Inside a robot's lift column, one piece on the right, looking forward, must hold five fixed leads of up to 7 mm and two switches, and support the outer cover.

Take x forward from the column's axis, y outward from its middle plane and heights from its foot. The spine's flank lies at y = 38.1, with M4 threads at x = -51, heights 36, 231 and 431. The cover's bosses end at y = 61.9; their M3 screws sit at x = -26.4, heights 142, 291 and 440. The switches are 10 mm thick and sense up to 4 mm ahead. They watch a slide that passes at y = 48, x = -7; their M3 holes lie at heights 17, 27, 336 and 346. The cover's inside is 127 x 139 mm with 47.5 mm corners.

A hand may push on the cover with 100 N at one screw. Yearly need: 10.

All the interfaces lie on two parallel planes, so one sheet with two bends joins them. It is 1.9 mm 5052, laser-cut in the flat, later drilled for its clinch nuts, and 453 mm tall.

A 17 mm flange lies on the spine. A short web steps outward, and a 75 mm leg runs forward. The leg's outer face meets the bosses at 61.9 mm. Its inner face at 60 mm puts the switches' faces at 50 mm, 2 mm off the slide.

A push at a cover screw acts about 15 mm from the web. If a 60 mm strip carries it, the stress is 100 x 15 / 36 = 42 MPa, well within this alloy.

Seven clinch nuts take the M3 screws, since the sheet is too thin to tap. Eight pairs of 3.2 mm holes take cable ties, in two lanes 8 and 24 mm forward. Both lanes lie ahead of the slide, so a lead can't rub on it.

CAD program (CadQuery, mm):

```python
"""Lead trough. The origin is the column's axis at its foot; y points left here, so this piece lies at negative y."""

import math
import cadquery as cq

RAIL_TOP = 100
CART_H = 130
TYRE_D = 114.4
TYRE_SQUASH = 0.2
AXLE_Z = RAIL_TOP + TYRE_D / 2 - TYRE_SQUASH
DECK = AXLE_Z + CART_H / 2
PANEL_T = 1.9
TIE_LOOP = 7.5
TIE_STRAP = (1, 2.5)
TIE_HOLE = 3.2
BASE_PLATE_T = 13
BASE_H = 65
BASE_Z = DECK + BASE_PLATE_T
COLLAR_Z, COLLAR_H = BASE_Z + BASE_H, 14
COLUMN_Z = COLLAR_Z + COLLAR_H
WELL_DEEP = 10
COLUMN_W = 132
COLUMN_R = 50
COVER_SCREWS_Z, COVER_SCREW_ANGLE = (456, 605, 754), 12
SPINE_BAR = (25.4, 76.2)
SPINE_FACE = -36
GUIDE_H = 24
SPINE_FLANK = SPINE_BAR[1] / 2
LIFT_RANGE = (-40, 235)
LIFT_TRIPS = (-20, 220)
BUFFER = (20, 25, 6)
LIFT_SWITCH_EYE = 8
LIFT_SWITCH_HOLES = (-10, 0)
TROUGH_ENDS, TROUGH_REAR, TROUGH_BACK, TROUGH_Y, TROUGH_FRONT = (315, 768), -57, -40, 60, {1: 0, -1: 33}  # the front edge is given for each side; this piece's side is -1
TROUGH_SCREW_X, TROUGH_SCREWS_Z = -51, (350, 545, 745)
THIN_LANE, MOTOR_LANE, LEAD_TIES_Z = 8, 24, (370, 485, 600, 740)
SCREW_L = 400
THRUST_T = 22
THRUST_TOP = COLUMN_Z + SCREW_L + 16
SLED_X = SPINE_FACE + GUIDE_H
SLED_T = 10
SLED_Z = COLUMN_Z - WELL_DEEP + BUFFER[1] - LIFT_RANGE[0]
SLED_H = THRUST_TOP - THRUST_T - BUFFER[1] - LIFT_RANGE[1] - SLED_Z
LIFT_SWITCHES_Z = (SLED_Z + LIFT_TRIPS[0] - LIFT_SWITCH_EYE, SLED_Z + SLED_H + LIFT_TRIPS[1] - LIFT_SWITCH_EYE)
CLEAR = {1.6: 1.8, 2: 2.4, 3: 3.4, 4: 4.5, 5: 5.5, 6: 6.6, 8: 9}
CLINCH_HOLE = {3: 4.2, 4: 5.4}

TIE_HOLES = [s * (TIE_LOOP + TIE_STRAP[0]) / 2 for s in (-1, 1)]
COVER_SCREW_X = COLUMN_R - COLUMN_W / 2 - COLUMN_R * math.sin(math.radians(COVER_SCREW_ANGLE))
LIFT_SWITCH_SCREWS = [(SLED_X + SLED_T / 2, z + dz) for z in LIFT_SWITCHES_Z for dz in LIFT_SWITCH_HOLES]
TROUGH_TIES = [(x + dx, z) for x in (THIN_LANE, MOTOR_LANE) for z in LEAD_TIES_Z for dx in TIE_HOLES]
TROUGH_NUTS = [(COVER_SCREW_X, z) for z in COVER_SCREWS_Z] + LIFT_SWITCH_SCREWS
side = -1

t, (z0, z1) = PANEL_T, TROUGH_ENDS
outline = [(TROUGH_REAR, SPINE_FLANK), (TROUGH_BACK, SPINE_FLANK), (TROUGH_BACK, TROUGH_Y), (TROUGH_FRONT[side], TROUGH_Y),
           (TROUGH_FRONT[side], TROUGH_Y + t), (TROUGH_BACK - t, TROUGH_Y + t), (TROUGH_BACK - t, SPINE_FLANK + t), (TROUGH_REAR, SPINE_FLANK + t)]
points = [(x, side * y) for x, y in outline]
part = cq.Workplane("XY", origin=(0, 0, z0 - COLUMN_Z)).polyline(points).close().extrude(z1 - z0)

# each bend's inner and outer corner; the inner radius is one thickness
for inner, outer in [(6, 1), (2, 5)]:
    for corner, radius in ((inner, t), (outer, 2 * t)):
        middle = (*points[corner], (z0 + z1) / 2 - COLUMN_Z)
        part = part.edges("|Z").edges(cq.selectors.NearestToPointSelector(middle)).fillet(radius)

# the inner faces of the rear flange and of the outer leg
flange = cq.Workplane("XZ", origin=(0, side * SPINE_FLANK, -COLUMN_Z))
leg = cq.Workplane("XZ", origin=(0, side * TROUGH_Y, -COLUMN_Z))

part = (
    part
    .cut(flange.pushPoints([(TROUGH_SCREW_X, z) for z in TROUGH_SCREWS_Z]).circle(CLEAR[4] / 2).extrude(t))
    .cut(leg.pushPoints(TROUGH_NUTS).circle(CLINCH_HOLE[3] / 2).extrude(t))
    .cut(leg.pushPoints(TROUGH_TIES).circle(TIE_HOLE / 2).extrude(t))
)

result = part
```
